Cables pass through the middle of a robot's elbow drive, which runs in oil, and need a tube to keep them from the gears. The tube is fixed in the elbow casing, in a 45 mm bore 8 mm deep. Measured from that bore's mouth, a 45 mm lip seal in the lower arm sits from 87 to 95 mm away, and the arm with its seal turns around the tube through 265° at up to 200°/s. In between, a hollow gear shaft of 47 mm bore spins around the tube at about 4,200 rpm. The cables need a clear way of 30 mm, after a plastic bush that takes 3 mm off the bore at the seal's end. 1,000 a year.

One end must be a tight, oilproof fit and the other a running surface for a seal. Both want steel. The tube is turned from seamless C45, hardened where the lip runs, and ground.

The outside is 45 mm, which fits the seal and leaves 1 mm all round inside the spinning shaft. Over the last 8 mm it is 45.06 mm, so that it presses into the casing's bore and stays there without screws.

The bore is 36 mm. That leaves 33 mm inside the bush and a wall of 4.5 mm, stiff enough for grinding and pressing.

The tube is 109 mm long and ends 6 mm past the seal. Those 6 mm are a ramp that falls by 2 mm in radius, so that the seal's lip is lifted onto its land and isn't cut at assembly.

The part in CadQuery (millimetres):

```python
"""J3 cable tube, along z. The mouth of the casing's bore is at z = -20, and the seal lies below it, from z = -107 to -115."""

import cadquery as cq

LEAD_IN = 0.4
RAMP = 1 / 3  # the slope that lifts a seal's lip onto its land, DIN 3760

bottom, mouth, top = -121, -20, -12
land_radius, seat_radius, bore_radius = 45 / 2, 45.06 / 2, 36 / 2
ramp_length = 6

outer = [
    (land_radius - RAMP * ramp_length, bottom),
    (land_radius, bottom + ramp_length),
    (land_radius, mouth),
    (seat_radius, mouth),
    (seat_radius, top - LEAD_IN),
    (seat_radius - LEAD_IN, top),
]
inner = [
    (bore_radius + LEAD_IN, bottom),
    (bore_radius, bottom + LEAD_IN),
    (bore_radius, top - LEAD_IN),
    (bore_radius + LEAD_IN, top),
]

result = (
    cq.Workplane("XZ")
    .polyline(outer + inner[::-1])
    .close()
    .revolve(360, (0, 0), (0, 1))
)
```
